This is the outer half of a wheel hub with the motor inside it. Two a robot, 600 a year. Measure along the axle from the middle of the tread, outward positive.

- Tyre: 154 bore, 40 wide there, bonded on, with a recess of 158.6 diameter outside +20.
- Magnet ring: 137.94 diameter, from -7 to +11, bonded in.
- Bearing 6002 (32 outside, 9 wide), from +16 to +25. The fixed axle ends at +25.
- Brake disc: driven by three 4 mm pins on a 26 mm radius, which reach to +20.2.
- Inner cover: meets this part at -20 with a spigot 137.94 across and 2 long, and six M4 screws on a 146 circle.

Magnets and stator are under a millimetre apart, so ring and bearing must run true to each other. Torque is 10 N m from the motor and 6 from the brake. The wheel carries up to 180 N. Wet floors. Nothing beyond +40.

True running decides the process. Magnet bore, cover seat and bearing seat are turned in one chucking, from 6061 aluminium bar, so they share one axis.

The part is a cup. The rim is 154 outside and 138 inside, and its 8 mm wall has room for the six M4 threads, 10 deep. The magnet ring stops against a step at +11. A flange of 158 diameter, 3 mm thick, keeps the tyre from creeping outward.

The floor is 7 mm thick. A central boss runs out to +27 to house the whole bearing, and a 1.5 mm wall closes it, so no water gets in from outside. The wall's inner face is at +25.5, half a millimetre clear of the axle.

Three holes of 4.2 mm, 5 deep, take the brake's pins. At 6 N m each pin carries 6 / 3 / 0.026 = 77 N, about 5 MPa on the aluminium.

CAD program (CadQuery, mm):

```python
"""Hub shell."""

import cadquery as cq

HUB_D = 154
HUB_FLANGE_D = 158
MAGNET_D = 138
HUB_PCD = 146
HUB_MOUTH = -20
MAGNET_STEP = 11
HUB_FLOOR = 16
HUB_OUT = 23
BRAKE_PIN_R = 26
BRAKE_PIN_D = 4
BEARING_D = 32
BEARING_W = 9


def pins(radius, count, z, d, depth):
    """Cutters for a ring of blind holes, going up from height z."""
    return (
        cq.Workplane("XY", origin=(0, 0, z))
        .polarArray(radius, 0, 360, count)
        .circle(d / 2)
        .extrude(depth)
    )


HUB_BOSS_R = 24
HUB_TIP = 27
SEAT_LIP = 14
HUB_EDGE = 0.5  # chamfer on the open rim of the flange
SEAT_R = (BEARING_D - 0.02) / 2  # bearing seat 32 N7
HUB_CUP = [(MAGNET_D / 2 + 0.5, HUB_MOUTH), (MAGNET_D / 2, HUB_MOUTH + 0.5), (MAGNET_D / 2, MAGNET_STEP), (MAGNET_D / 2 - 3, MAGNET_STEP),
           (MAGNET_D / 2 - 3, HUB_FLOOR),
           (SEAT_R + 0.5, HUB_FLOOR), (SEAT_R, HUB_FLOOR + 0.5), (SEAT_R, HUB_FLOOR + BEARING_W), (SEAT_LIP, HUB_FLOOR + BEARING_W)]
HUB_RIM = [(HUB_D / 2 - 0.5, HUB_MOUTH), (HUB_D / 2, HUB_MOUTH + 1), (HUB_D / 2, -HUB_MOUTH), (HUB_FLANGE_D / 2, -HUB_MOUTH)]
HUB_CHAMFER = [(HUB_FLANGE_D / 2 - HUB_EDGE, HUB_OUT), (HUB_FLANGE_D / 2, HUB_OUT - HUB_EDGE)]
HUB_BACK = [(HUB_BOSS_R, HUB_TIP), (HUB_BOSS_R + 5, HUB_OUT)]
HUB_THREAD, PIN_HOLE, PIN_DEPTH = 10, BRAKE_PIN_D + 0.2, 5

relief = HUB_FLOOR + BEARING_W + 0.5
shell = (
    cq.Workplane("XZ")
    .polyline([*HUB_CUP, (SEAT_LIP, relief), (0, relief), (0, HUB_TIP), *HUB_BACK, *HUB_CHAMFER, *HUB_RIM[::-1]])
    .close()
    .revolve(360, (0, 0, 0), (0, 1, 0))
    .cut(pins(HUB_PCD / 2, 6, HUB_MOUTH, 4, HUB_THREAD))
    .cut(pins(BRAKE_PIN_R, 3, HUB_FLOOR, PIN_HOLE, PIN_DEPTH))
)

result = shell
```
